- Closes the rear of a servo motor over its encoder, and carries the feedback socket.
- Datum: the flat seat on the motor's rear shield. From it rises a round register, 123.9 mm across and 6 mm high, with a 2 mm O-ring in its side.
- Fixing: four M4 threads in the seat, on a 146 mm circle, on the diagonals.
- Inside: the encoder, 58 mm across and 27.3 mm high, and the turning shaft end, 37 mm high on the centre line.
- Socket: M23, facing rearwards, its axis 42 mm above the shaft. It has a 28 mm square flange with M3 screws at 22.6 mm pitch, a body 18.4 mm across that reaches 10 mm inwards, and an O-ring of 2 mm cord, 24 mm outside.
- Coolant mist, IP65, up to 110 °C, pulls on the cable.
- 3,000 a year, as short as the contents allow.

The cover is a round cup with ears, a socket pad and inner bosses. Die casting in A380 gives all of them at once, with walls of 3 to 4 mm and 1.5° of draft. Only the joint face, the register, the pad and the holes are machined.

It is 43 mm high. The ceiling lies at 39 mm, which clears the shaft end by 2 mm.

The mouth is bored to 124 mm and slides over the O-ring, with a chamfer to lead it in. It only has to seal, not to centre anything, so about 0.1 mm of play is fine. The M4 screws pass through ears outside the seal.

The socket's M3 threads lie outside its O-ring, so a through hole would leak. Bosses reach 9.5 mm below the pad's face and keep the 7.3 mm deep holes blind. A counterbore, 24 mm wide and 1.6 mm deep, squeezes the O-ring by a fifth.

The part in FreeCAD (millimetres):

```python
"""Encoder cover. z runs rearwards along the shaft from the motor's front flange face, so that the seat lies at z = 308; y is up."""

import math
import FreeCAD as App
import Part
from FreeCAD import Vector

STOCK = 0.5  # on the machined faces of the die castings
DRAFT, CORE_DRAFT = 1.5, 3
TAP_DRILL = {3: 2.5, 4: 3.3, 5: 4.2, 6: 5, 8: 6.8, 10: 8.5}
CLEARANCE = {3: 3.4, 4: 4.5, 5: 5.5, 6: 6.6}
REGISTER_L = 6
ORING_GROOVE_DEPTH = 1.6
COVER_SEAT_Z = 308
COVER_REGISTER_D = 124
COVER_CIRCLE = 146
COVER_M = 4
COVER_D, COVER_END, COVER_WALL, COVER_FLANGE_T = 134, 351, 3, 5
FEEDBACK_Y, FEEDBACK_HOLE, FEEDBACK_FLANGE, FEEDBACK_PITCH, FEEDBACK_M, FEEDBACK_PAD = 42, 19, 28, 22.6, 3, 4  # M23 flange socket
FEEDBACK_SEAL_D, FEEDBACK_TAP, FEEDBACK_DRILLED, FEEDBACK_BOSS = 24, 6.3, 7.3, 9.5
FEEDBACK_SCREWS = [(sx * FEEDBACK_PITCH / 2, FEEDBACK_Y + sy * FEEDBACK_PITCH / 2) for sx in (1, -1) for sy in (1, -1)]


def polar(radius, angle):
    return radius * math.cos(math.radians(angle)), radius * math.sin(math.radians(angle))


def circle_of(diameter, count, start=0):
    return [polar(diameter / 2, start + k * 360 / count) for k in range(count)]


def lean(height, angle=CORE_DRAFT):
    return height * math.tan(math.radians(angle))


def turned(x, y, z, angle):
    """The point (x, y, z) turned about the z axis."""
    return App.Rotation(Vector(0, 0, 1), angle).multVec(Vector(x, y, z))


def revolved(points):
    """The solid of revolution about z, from (radius, z)."""
    corners = [Vector(r, 0, z) for r, z in points]
    face = Part.Face(Part.makePolygon(corners + corners[:1]))
    return face.revolve(Vector(0, 0, 0), Vector(0, 0, 1), 360)


def rounded_cone(bottom_r, top_r, bottom, top, corner):
    """A cone along z with its top edge rounded."""
    cone = Part.makeCone(bottom_r, top_r, top - bottom, Vector(0, 0, bottom))
    return cone.makeFillet(corner, [e for e in cone.Edges if abs(e.CenterOfMass.z - top) < 0.01])


def ears_outline(inset, z):
    """The round flange with four ears, drawn in by inset."""
    rim, ear, corner = COVER_D / 2 - inset, 6 - inset, 4 + inset
    tip = COVER_CIRCLE / 2
    # centre of the fillet between the rim and an ear's side
    cx, cy = math.sqrt((COVER_D / 2 + 4) ** 2 - 10 ** 2), 10
    phi = math.degrees(math.atan2(cy, cx))
    rx, ry = polar(rim, phi)
    dx, dy = polar(corner, 135 - phi / 2)
    edges = []
    for angle in (45, 135, 225, 315):
        start = turned(rx, -ry, z, angle)
        low_side = turned(cx, -ear, z, angle)
        low_tip = turned(tip, -ear, z, angle)
        high_tip = turned(tip, ear, z, angle)
        high_side = turned(cx, ear, z, angle)
        stop = turned(rx, ry, z, angle)
        edges += [
            Part.Arc(start, turned(cx + dx, -cy + dy, z, angle), low_side).toShape(),
            Part.LineSegment(low_side, low_tip).toShape(),
            Part.Arc(low_tip, turned(tip + ear, 0, z, angle), high_tip).toShape(),
            Part.LineSegment(high_tip, high_side).toShape(),
            Part.Arc(high_side, turned(cx + dx, cy - dy, z, angle), stop).toShape(),
            Part.Arc(stop, turned(rim, 0, z, angle + 45), turned(rx, -ry, z, angle + 90)).toShape(),
        ]
    return Part.Wire(edges)


def pad_outline(inset, z):
    """The rounded square under the feedback socket, drawn in by inset."""
    half, corner = (FEEDBACK_FLANGE + 2) / 2 - inset, 3.5 - inset
    c = half - corner
    d = c + corner * math.sqrt(0.5)
    edges = []
    for angle in (0, 90, 180, 270):
        side_end = turned(half, c, z, angle)
        corner_end = turned(c, half, z, angle)
        edges += [
            Part.LineSegment(turned(half, -c, z, angle), side_end).toShape(),
            Part.Arc(side_end, turned(d, d, z, angle), corner_end).toShape(),
        ]
    return Part.Wire(edges).translated(Vector(0, FEEDBACK_Y, 0))


def tapped_hole(size, tapped, drilled):
    """A blind thread below z = 0, with the tap drill's hole and point under it."""
    r = TAP_DRILL[size] / 2
    return revolved([(0, 0), (size / 2, 0), (size / 2, -tapped), (r, -tapped), (r, -drilled), (0, -drilled - lean(r, 20))])


COVER_BORE_SECTION = [(COVER_REGISTER_D / 2, COVER_SEAT_Z + REGISTER_L + 1), (COVER_REGISTER_D / 2, COVER_SEAT_Z + 1), (COVER_REGISTER_D / 2 + 0.6, COVER_SEAT_Z)]


def encoder_cover_casting():
    face, flange, end = COVER_SEAT_Z - STOCK, COVER_SEAT_Z + COVER_FLANGE_T, COVER_END - 1
    mouth, narrow = COVER_REGISTER_D / 2 - STOCK, lean(end - face, DRAFT)
    ears = Part.makeLoft([ears_outline(0, face), ears_outline(lean(flange - face, DRAFT), flange)], True, True)
    outside = mouth + COVER_WALL + 0.7
    casting = ears.fuse(rounded_cone(outside, outside - narrow, face, end, 5))
    casting = casting.cut(rounded_cone(mouth, mouth - narrow, face, end - COVER_WALL, 2))

    # pad for the feedback socket
    pad_top = COVER_END + STOCK
    pad = Part.makeLoft([pad_outline(0, end - 1), pad_outline(lean(pad_top - end + 1), pad_top)], True, True)

    # bosses that keep its screws' holes blind
    boss_l = end - 1 - (COVER_END - FEEDBACK_BOSS)
    boss_r = FEEDBACK_M + 0.4
    bosses = [Part.makeCone(boss_r, boss_r - lean(boss_l), boss_l, Vector(x, y, end - 1), Vector(0, 0, -1)) for x, y in FEEDBACK_SCREWS]
    casting = casting.multiFuse([pad] + bosses).removeSplitter()

    # the socket's hole is cored down to a web that carries the gate
    core = Part.makeCone(FEEDBACK_HOLE / 2 - STOCK, FEEDBACK_HOLE / 2 - 1, FEEDBACK_PAD - 2, Vector(0, FEEDBACK_Y, COVER_END - FEEDBACK_PAD))
    return casting.cut(core)


cover = encoder_cover_casting()
cover = cover.cut(revolved([(0, COVER_BORE_SECTION[0][1]), *COVER_BORE_SECTION, (90, COVER_SEAT_Z), (90, 300), (0, 300)]))
cover = cover.cut(Part.makeCylinder(90, 10, Vector(0, 0, COVER_END)))
for x, y in circle_of(COVER_CIRCLE, 4, 45):
    cover = cover.cut(Part.makeCylinder(CLEARANCE[COVER_M] / 2, COVER_FLANGE_T + 2, Vector(x, y, COVER_SEAT_Z - 1)))
cover = cover.cut(Part.makeCylinder(FEEDBACK_HOLE / 2, FEEDBACK_PAD + 2, Vector(0, FEEDBACK_Y, COVER_END - FEEDBACK_PAD - 1)))
cover = cover.cut(Part.makeCylinder(FEEDBACK_SEAL_D / 2, ORING_GROOVE_DEPTH + 1, Vector(0, FEEDBACK_Y, COVER_END - ORING_GROOVE_DEPTH)))
for x, y in FEEDBACK_SCREWS:
    cover = cover.cut(tapped_hole(FEEDBACK_M, FEEDBACK_TAP, FEEDBACK_DRILLED).translated(Vector(x, y, COVER_END)))

result = cover.removeSplitter()
Part.show(result)
```
